Rain and twigs fall on the housing of a crane-hung tree grapple, which holds batteries and a motor. Each half of the housing needs a roof, 80 pieces a year.

Measure y outward from the housing's middle and heights from the top edge of its outer cover. The lifting beam's side is at y = 50 and rises from 5 to at least 48 mm. Two ear plates of quenched 450 HB steel, 15 mm thick, stand with inner faces 216 mm apart; their outer edges end at y = 188. They are 42 mm high up to y = 95 and 71 mm high from y = 106 to 161. Between them a main plate reaches 23 mm high at y = 118 to 133. The cover is 246 mm wide with its outer face at y = 191.

Water must run off outside the cover. A shackle's bow may lie on the roof.

One bent sheet between the ear plates is enough, welded to them along its sides. Against the beam it only butts, and rain on the flat part would seep through there onto the batteries. So I have that seam sealed along its full 216 mm with a bead of polyurethane sealant, after painting; the beam stands at least 6 mm above the sheet, which gives the bead a corner to lie in. I take 4 mm S235: it bends easily, needs no preheat itself and stands up to a shackle dropped on it. The ear plates' quenched steel must be preheated for these welds, or it may crack beside them. Both steps are noted at the head of the program.

The upper face is level with the ear plates' low middle, 42 mm up. It runs flat from the beam to y = 110 and then falls at 23.5 degrees over 95 mm. Above the main plate it still leaves more than 4 mm. Its end lies at y = 197, about 6 mm beyond the cover's face, and its lowest edge stays 0.4 mm above the cover's top, so the cover can be drawn off forwards under it.

The sheet is 216 mm wide between the ears. Its last 7 mm widen to 246 mm in front of them, so the drip edge is as wide as the cover. The inside bend radius equals the thickness.

The part in build123d (millimetres):

```python
"""Roof. Origin on the knee of the upper face; it falls toward -y.

Preheat the ear plates for the welds along its sides. After painting, seal its butt seam with the beam from ear plate to ear plate.
"""

import math
from build123d import *

PLATE = 15  # thickness of the ear plates
EAR_X = 108
BEAM_W = 100
ROOF_T, ROOF_KNEE, ROOF_ANGLE, ROOF_RUN, EAVE_TAB = 4, 110, 23.5, 95, 7


def polar(r, degrees):
    return r * math.cos(math.radians(degrees)), r * math.sin(math.radians(degrees))


def rounded(corners, plane=Plane.XY):
    """A polygon through (x, y) or (x, y, corner radius)."""
    with BuildSketch(plane) as sketch:
        Polygon(*[c[:2] for c in corners], align=None)
        for x, y, r in [c for c in corners if len(c) == 3]:
            fillet(sketch.vertices().sort_by_distance((x, y, 0))[0], r)
    return sketch.sketch


def bent_strip(points, thickness, radius):
    """Section of a bent sheet that lies to the left of the line through the points; radius is the inside one."""
    ways = [(Vector(b) - Vector(a)).normalized() for a, b in zip(points, points[1:])]
    lefts = [Vector(-w.Y, w.X) for w in ways]
    near, far = [points[0]], [tuple(Vector(points[0]) + lefts[0] * thickness)[:2]]
    for point, a, b in zip(points[1:], lefts, lefts[1:]):
        turns_left = a.cross(b).Z > 0
        near.append((*point, radius + thickness * turns_left))
        far.append((*tuple(Vector(point) + (a + b) * (thickness / (1 + a.dot(b))))[:2], radius + thickness * (not turns_left)))
    return [*near, points[-1], tuple(Vector(points[-1]) + lefts[-1] * thickness)[:2], *reversed(far)]


ROOF_LINE = ((ROOF_KNEE - BEAM_W / 2, 0), (0, 0), polar(-ROOF_RUN, ROOF_ANGLE))  # upper face

slope = Plane(origin=(0, *ROOF_LINE[2]), x_dir=(1, 0, 0), z_dir=(0, *polar(1, 90 + ROOF_ANGLE)))
with BuildPart() as roof:
    extrude(rounded(bent_strip(ROOF_LINE, ROOF_T, ROOF_T), Plane.YZ), amount=EAR_X, both=True)
    with BuildSketch(slope):  # the eave runs on in front of the ear plates
        Rectangle(2 * (EAR_X + PLATE), EAVE_TAB, align=(Align.CENTER, Align.MIN))
    extrude(amount=-ROOF_T)

result = roof.part
```
